A robot's base drive needs a housing that holds the motor behind its reducer. z = 0 is the reducer flange's seat; negative is rearward.

- Reducer: flange Ø195 with eighteen M6 on 180 mm; body Ø159.96 down to z = −44.
- Casting: flat face at z = −5, bore Ø168.
- Stator: Ø130, laminations from z = −51.5 to −76.5, windings Ø124 to −83.
- Rear bearing: 52 mm outside, z = −84.5 to −91.5. The reducer already guides the shaft, so this bearing must be able to give.
- Brake: Ø92, seats at z = −90.5 on four M4 on 83 mm, at ±30° and ±150°, centred on Ø58. The two threads at ±150° also hold the encoder carrier behind it.
- Three 4.5 mm leads and one of 3 mm leave rearward.
- On one side a casting wall slopes from 83.5 mm off the axis at z = −49 to 70.5 mm at z = −75, and stays there.
- Torque: motor 17 N m, brake 5 N m; 1,147 N m passes through the flange joint.
- 100 a year.

Everything here is concentric, so I turn it from 6061 bar and mill only the holes.

A 5 mm lip is clamped between reducer and casting by the reducer's own screws. At 1,147 N m each of the eighteen carries 1,147 / 0.09 / 18 = 708 N by friction. Below the lip a sleeve fits round the reducer, then the can steps in to Ø137. That leaves a 3.5 mm wall round the stator and 2 mm to the casting wall; a 3 mm chamfer clears the slope at the step.

The stator is bonded against a shoulder. At 17 N m the bond sees 262 N over 10,200 mm², under 0.03 MPa.

The bearing seat is 0.1 mm larger than the bearing and has an O-ring groove, so the bearing is centred softly. The 6 mm rear wall carries the brake's threads, and four countersunk 6 mm holes let the leads out.

The part in CadQuery (millimetres):

```python
"""Motor housing 45."""

import math
import cadquery as cq

WIDE_PLAY = 0.12
BOND = 0.05  # of a bonded round seat
RING_FLOAT = 0.1  # of a rotor's rear bearing in its seat: an O-ring centres it, and gives way to the shaft's run-out
LEAD_IN = 0.5
CLEAR = {3: 3.4, 4: 4.5, 5: 5.5, 6: 6.6, 8: 9}
GLAND = {1.5: (1.2, 2), 2: (1.6, 2.7)}  # an O-ring's cord: depth and width of its room
REAR_CORD, REAR_GLAND = 1.5, 3  # the O-ring round a rotor's rear bearing, and its depth in the seat
LEAD_PITCH = 10


class Drive45:
    """A drive's levels along its axis: z = 0 is the seat of the reducer's flange, the output looks up"""
    lip = 5
    flange, pcd, count, m = 195, 180, 18, 6
    body, depth, sleeve, seat_ring = 160, 44, 4, 15
    stator, stack, coil, rim = 130, 25, 6.5, 3
    rear_chamfer, lead_r, lead_hole = 7, 53, 6
    wall, bearing = 6, (40, 52, 7)
    brake_pcd, brake_lean, brake_m = 83, 30, 4

    pilot = body + 2 * sleeve
    rotor_head = -depth - 2
    rotor_top = rotor_head - 3.5
    stack_top = rotor_top - 2
    stack_end = stack_top - stack
    wall_top = stack_end - coil - 1.5
    wall_end = wall_top - wall
    bearing_end = wall_top - bearing[2]
    boss_end = bearing_end - 1.5


LEAD_SINK = 1.5  # a motor lead's hole is countersunk this much wider


def section(corners):
    """Half the section of a round piece, as (radius, z); a third number chamfers the corner."""
    points = []
    for before, corner, after in zip(corners[-1:] + corners[:-1], corners, corners[1:] + corners[:1]):
        if len(corner) == 2:
            points.append(corner)
            continue
        x, y, size = corner
        for end in (before[:2], after[:2]):
            share = size / math.dist((x, y), end)
            points.append((x + (end[0] - x) * share, y + (end[1] - y) * share))
    return cq.Workplane("XZ").polyline(points).close()


def polar(radius, angle):
    return radius * math.cos(math.radians(angle)), radius * math.sin(math.radians(angle))


def brake_screws(d):
    """The first two also hold the encoder carrier."""
    return [polar(d.brake_pcd / 2, side + lean) for side in (180, 0) for lean in (-d.brake_lean, d.brake_lean)]


def lead_holes(m):
    """Three for the phases, and one for the winding's thermistor."""
    return [(k * LEAD_PITCH, math.sqrt(m.lead_r ** 2 - (k * LEAD_PITCH) ** 2)) for k in (-1, 0, 1, -2)]


def rear_gland(d):
    """The O-ring's groove in the rear bearing's seat: the radius of its floor, and its two flanks."""
    depth, width = GLAND[REAR_CORD]
    return d.bearing[1] / 2 + depth, d.wall_top - REAR_GLAND - width / 2, d.wall_top - REAR_GLAND + width / 2


def motor_housing_section(d):
    stator, coils, pilot, boss = d.stator / 2 + BOND / 2, d.stator / 2 - d.rim + 1, d.pilot / 2 - WIDE_PLAY / 2, d.bearing[1] / 2 + 3
    outer, step, seat = min(d.stator / 2 + 3.5, pilot - 1), -d.depth - 1, (d.bearing[1] + RING_FLOAT) / 2
    (groove, low, high), knee = rear_gland(d), 3  # the chamfer clears the casting's sloping wall
    return section([
        (d.body / 2, 0, LEAD_IN), (d.flange / 2, 0, LEAD_IN), (d.flange / 2, -d.lip, LEAD_IN),
        (pilot, -d.lip), (pilot, -d.lip - d.seat_ring), (pilot - 0.5, -d.lip - d.seat_ring - 1.5),
        (pilot - 0.5, step - 3.5, knee), (outer, step - 4), (outer, d.stack_end - 2),
        (coils + 2.7, d.stack_end - 4), (coils + 2.7, d.wall_end, d.rear_chamfer), (boss, d.wall_end),
        (boss, d.boss_end, LEAD_IN), (d.bearing[1] / 2 - 2, d.boss_end),
        (d.bearing[1] / 2 - 2, d.bearing_end - 0.3), (seat, d.bearing_end - 0.3),
        (seat, low), (groove, low), (groove, high), (seat, high), (seat, d.wall_top, LEAD_IN),
        (coils, d.wall_top, 2), (coils, d.stack_end), (stator, d.stack_end),
        (stator, step, LEAD_IN), (d.body / 2, step),
    ])


d = Drive45
wall_top = cq.Workplane("XY", origin=(0, 0, d.wall_top))
wall_end = cq.Workplane(cq.Plane(origin=(0, 0, d.wall_end), xDir=(1, 0, 0), normal=(0, 0, -1)))  # its y runs along -y

result = (
    motor_housing_section(d)
    .revolve(360, (0, 0, 0), (0, 1, 0))
    .copyWorkplane(cq.Workplane("XY"))
    .polarArray(d.pcd / 2, 0, 360, d.count)
    .hole(CLEAR[d.m], d.lip)
    .copyWorkplane(wall_top)
    .pushPoints(brake_screws(d))
    .hole(d.brake_m, d.wall)
    .copyWorkplane(wall_end)
    .pushPoints([(x, -y) for x, y in lead_holes(d)])
    .cskHole(d.lead_hole, d.lead_hole + LEAD_SINK, 90, d.wall + 2)
)
```
